- Core of a retainer that catches wafers in a spinning dryer; a plastic tube slides over it from the free end.
- Datum: inner face of the drive plate; rod axis parallel to the spin axis, at 105.5 mm radius.
- Root: welded into the plate, which allows a seat 4 mm deep.
- Free end: a block stops it moving outward, centred 203 mm from the plate and ending at 206 mm. The front ring begins at 211.5 mm.
- The tube is 12.7 mm outside, needs a wall of 1.5 mm or more beside the wafers, and weighs 0.12 g per mm.
- To change the tube, a finger presses the free end 1.1 mm inward, with 40 N at most.
- Speed 2,000 rpm; deionised water, acid traces, up to 80 °C.
- Quantity: 200 a year.

Finger force and bending pull the diameter in opposite directions. The tube's wall allows 9.7 mm at most, and 3/8 inch bar (9.525 mm) is the stock size just below. Pressing its tip 1.1 mm takes 3EI x 1.1/L³, about 30 N.

At full speed rod and tube pull 3.2 N per mm. With the tip held and a rigid root, the stress there is 3.2 x 203²/8 ÷ 85 mm³ = 194 MPa. 316L beside a weld is sure of only 170 MPa cold, and of about 150 MPa at 80 °C. The plate's give should bring this to about 168 MPa, an estimate to be tested; this is the rod's weak spot. Hot, 316L misses even that by about 18 MPa. Before the rod is made, its steel must change to duplex 2205, welded with 2209 filler, which keeps over 300 MPa at 80 °C; the diameter stays 9.525 mm. A thinner rod would be worse, as the stress rises when the diameter falls.

The bar is faced to 211.5 mm: 4 mm in the seat and 207.5 mm free, which carries it just past the block. A slim taper on the tip, 1.5 mm long, starts the tube.

CAD program (FreeCAD, mm):

```python
"""Retainer rod, free tip at z = 0; the drive plate's inner face is at z = 207.5, with the seat beyond it."""

import FreeCAD as App
import Part
from FreeCAD import Vector

EDGE = 0.5
ROD_SEAT_DEPTH = 4
ROD_D = 9.525
RETAINER_L = 207.5
RETAINER_LEAD_IN = (1.5, 0.7)  # length and depth of the taper on the tip


r, top, (lead_l, lead_r) = ROD_D / 2, RETAINER_L + ROD_SEAT_DEPTH, RETAINER_LEAD_IN
profile = Part.makePolygon([
    Vector(0, 0, 0),
    Vector(r - lead_r, 0, 0),
    Vector(r, 0, lead_l),
    Vector(r, 0, top - EDGE),
    Vector(r - EDGE, 0, top),
    Vector(0, 0, top),
    Vector(0, 0, 0),
])
rod = Part.Face(profile).revolve(Vector(0, 0, 0), Vector(0, 0, 1), 360)

result = rod
Part.show(result)
```
